Students must be kept off the belts and brakes in the body of a benchtop robot, so we need the upper half of its hood, 600 a year, to lift off for service. With the shoulder axis as datum, x forward and the seam level with the axis, it has to clear round cheeks of 61 mm radius, a 46 mm brake on each side that ends 105.6 mm from the middle, and motors and plates that reach 204 mm back and 75 mm to each side, with leads 43 mm high; a 102 mm wide arm, 50 mm in half depth, rises through it and leans back up to 12°. Six 2.9 mm tapping screws come up from the lower half at x ±35, y ±94 and at x −210, y ±25, meeting it 15 mm above the seam; any tool for it must be a simple one, without moving parts inside.

A closed, rounded shape in this number suits moulding, and ABS takes classroom knocks. The wall is about 2.5 mm. The hood is moulded rim down with 1.2° of draft on the tail, and the brake caps lean in slightly so that they also draw.

The shape follows what lies beneath. A drum of 67 mm radius covers the cheeks. A cap on each side runs out to 109 mm, which leaves less than 1 mm over the brake. The tail ends 224 mm back, and its roof at 48 mm leaves 2.5 mm above the leads. A broad bevel takes the edge off that roof.

The arm's slot is 108 mm wide and runs back to 61 mm behind the axis, clear of the arm when it leans back. It widens away from the seam, so the cavity forms it without a slide. The slot can crush a finger: with the arm swung forward about 20 mm is open behind its hub at the roof, and this closes to about 1 mm when the arm leans back 12°. The arm needs that room, so a crushed-hand warning 25 mm high is moulded on the roof, 5 mm behind the slot. It is raised 0.5 mm, and its top is stamped with black foil so that it stands out. It keeps no finger out, and the arm may run only with everyone out of its reach.

Six hollow posts, which taper to 6.1 mm across, come down to the screws. Their holes are blind, so no screw shows on top.

CAD program (build123d, mm):

```python
"""Upper hood."""

import math
from functools import cache
from build123d import *

CENTRE = [(0, 0)]


def polar(r, angle, about=(0, 0)):
    return about[0] + r * math.cos(math.radians(angle)), about[1] + r * math.sin(math.radians(angle))


def grid(us, vs):
    return [(u, v) for u in us for v in vs]


DRAFT = 1.2
CHEEK_IN = 53
NECK_BACK = -63
HOOD_WALL, HOOD_REAR, HOOD_HALF, HOOD_CORNER, HOOD_EDGE, HOOD_SLOT = 2.5, -224, 85, 32, 6, -61
HOOD_TOP, HOOD_EAVE, HOOD_BEVEL, HOOD_DEPTH, HOOD_LIP = 48, 32, 22, 44, 26
DRUM_R, DRUM_BLEND = 67, (2, 6)  # the drum runs into the tail below and above
BRAKE_CAP_R, BRAKE_CAP_Y, BRAKE_CAP_BLEND = 47, 109, 4
HOOD_POSTS, POST_Z = grid((-35, 35), (-94, 94)) + grid([-210], (-25, 25)), 15  # the posts meet above the seam
SIGN_X, SIGN_R, SIGN_LINE, SIGN_RISE = HOOD_SLOT - 21, 18, 2, 0.5  # the warning's middle, its corners' circle before rounding, its frame and its relief
CUT, KEEP = Mode.SUBTRACT, Mode.INTERSECT


def along_z(sketch, z0, z1, mode=Mode.ADD, taper=0):
    """Extrudes a sketch of (x, y) from z0 to z1; with taper it narrows toward z1."""
    face = Plane.XY.offset(z0) * sketch
    extrude([f if f.normal_at().Z * (z1 - z0) > 0 else -f for f in face.faces()], abs(z1 - z0), taper=taper, mode=mode)


def along_y(sketch, y0, y1, mode=Mode.ADD, taper=0):
    """Extrudes a sketch of (x, z) from y0 to y1."""
    add(prism(sketch, -y0, -y1, taper).rotate(Axis.X, 90), mode=mode)


def along_x(sketch, x0, x1, mode=Mode.ADD, taper=0):
    """Extrudes a sketch of (y, z) from x0 to x1."""
    add(Plane.YZ * prism(sketch, x0, x1, taper), mode=mode)


def prism(sketch, z0, z1, taper=0):
    with BuildPart() as solid:
        along_z(sketch, 0, abs(z1 - z0), taper=taper)
        if z1 < z0:
            mirror(about=Plane.XY, mode=Mode.REPLACE)
    return Pos(0, 0, z0) * solid.part


def discs(d, points=CENTRE):
    with BuildSketch() as sketch:
        with Locations(*points):
            Circle(d / 2)
    return sketch.sketch


def box(u0, u1, v0, v1, r=0):
    return outline([(u0, v0), (u1, v0), (u1, v1), (u0, v1)], r)


def outline(corners, r=0):
    """A polygon with its corners rounded by r, or by a corner's own third number."""
    points = [c[:2] for c in corners]
    clockwise = sum(a[0] * b[1] - a[1] * b[0] for a, b in zip(points, points[1:] + points[:1])) < 0
    with BuildSketch() as sketch:
        Polygon(*(points[::-1] if clockwise else points), align=None)
        for corner in corners:
            if radius := corner[2] if len(corner) > 2 else r:
                fillet(sketch.vertices().sort_by_distance((*corner[:2], 0))[0], radius)
    return sketch.sketch


def spun(corners):
    """The solid that a section of (radius, z) sweeps about z."""
    with BuildPart() as solid:
        revolve(Plane.XZ * outline(corners), Axis.Z)
    return solid.part


def rim(builder, axis, level):
    """The edges that lie wholly at that level along the axis."""
    k = (Axis.X, Axis.Y, Axis.Z).index(axis)
    return [e for e in builder.edges() if all(abs(tuple(e @ t)[k] - level) < 0.01 for t in (0, 0.3, 1))]


def hood_plan(z, inset):
    inset += z * math.tan(math.radians(DRAFT))
    half, r = HOOD_HALF - inset, max(HOOD_CORNER - inset, 8)
    return Plane.XY.offset(z) * outline([(0, -half), (0, half), (HOOD_REAR + inset, half, r), (HOOD_REAR + inset, -half, r)])


@cache
def hood_form(upper, wall):
    """A half hood's outside, or with wall the room in it. Drum and tail share one flat flank."""
    rows = [(0, wall), (HOOD_EAVE - wall / 2, wall), (HOOD_TOP - wall, HOOD_BEVEL + wall / 3)] if upper else [(0, wall), (HOOD_DEPTH - wall, wall)]
    half = HOOD_HALF - wall
    crown = polar(DRUM_R + 1, 90 + DRAFT, (half, 0))
    with BuildPart() as drum:
        along_y(discs(2 * (DRUM_R - wall)), -half - 1, half + 1)
        along_x(outline([(-half, 0), (half, 0), crown, (-crown[0], crown[1])]), -100, 100, KEEP)
    cap = spun([(0, half - 5), (BRAKE_CAP_R + 1.2 - wall, half - 5), (BRAKE_CAP_R - wall, BRAKE_CAP_Y - wall, 4.5 - wall), (0, BRAKE_CAP_Y - wall)])
    with BuildPart() as caps:
        add(cap.rotate(Axis.Z, 90).rotate(Axis.X, -90).rotate(Axis((0, HOOD_HALF, 0), (1, 0, 0)), 0.8))  # leaning in for draft
        along_z(box(-100, 100, 20, 150), 0, 100, KEEP)
        mirror(about=Plane.XZ)
    with BuildPart() as form:
        loft([hood_plan(*row) for row in rows], ruled=True)
        if upper:
            fillet([e for e in rim(form, Axis.Z, rows[2][0]) if e.center().X < -1], HOOD_EDGE - wall)
        add(drum.part)
        fillet([e for e in form.edges(Select.NEW) if e.center().Z > rows[1][0] - 0.01 and e.bounding_box().size.Y > 2], DRUM_BLEND[upper] + wall)
        fillet([e for e in form.edges() if e.center().Z > 1 and e.center().X > -20 and abs(e.center().Y) > half - 2], HOOD_EDGE - wall)
        add(caps.part)
        fillet([e for e in form.edges(Select.NEW) if e.center().Z > 1], BRAKE_CAP_BLEND + wall)
    return form.part


def arm_slot(upper):
    """The opening for the arm above and for the neck below, wider away from the parting."""
    with BuildPart() as slot:
        add(prism(box(HOOD_SLOT - 0.5, 90, -CHEEK_IN - 1, CHEEK_IN + 1, 3), 75, -1, 0.7))
        if not upper:
            add(prism(box(NECK_BACK - 2.5, 90, -67, 67, 3), 75, HOOD_LIP, 0.7))
    return slot.part


def hood_posts(upper, d):
    with BuildPart() as posts:
        add(hood_form(upper, HOOD_WALL / 2))
        along_z(discs(d, HOOD_POSTS), -POST_Z, 1)
        add(prism(discs(d, HOOD_POSTS), 50, POST_Z if upper else -POST_Z, 0.6), mode=KEEP)
    return posts.part


def crushed_hand():
    """A hand between two jaws, in a triangle 25 high that points to the slot; its raised top is stamped with black foil."""
    with BuildSketch() as sign:
        add(outline([polar(SIGN_R, a) for a in (0, 120, 240)], SIGN_LINE))
        add(outline([polar(SIGN_R - 2 * SIGN_LINE, a) for a in (0, 120, 240)]), mode=CUT)
        add(box(-4.2, 1.8, -5.8, 5.4))
        for x in (-3.15, -1.5, 0.15):  # between the fingers
            add(box(x, x + 0.6, -1, 6), mode=CUT)
        add(outline([(1, -4.8), (1, -2.8), (4, -1.8), (4.4, -3.2)]))  # thumb
        for x in (-6, 2.4):  # jaws
            add(box(x, x + 1.2, -0.6, 4.8))
    return Pos(SIGN_X, 0, 0) * sign.sketch


with BuildPart() as pins:
    along_z(discs(2.4, HOOD_POSTS), POST_Z, HOOD_TOP, taper=0.5)
    add(hood_form(True, HOOD_WALL), mode=KEEP)
with BuildPart() as hood:
    add(hood_form(True, 0))
    add(hood_form(True, HOOD_WALL), mode=CUT)
    add(arm_slot(True), mode=CUT)
    add(hood_posts(True, 6.8))
    add(pins.part, mode=CUT)
    along_z(crushed_hand(), HOOD_TOP - 1, HOOD_TOP + SIGN_RISE)

result = hood.part
```
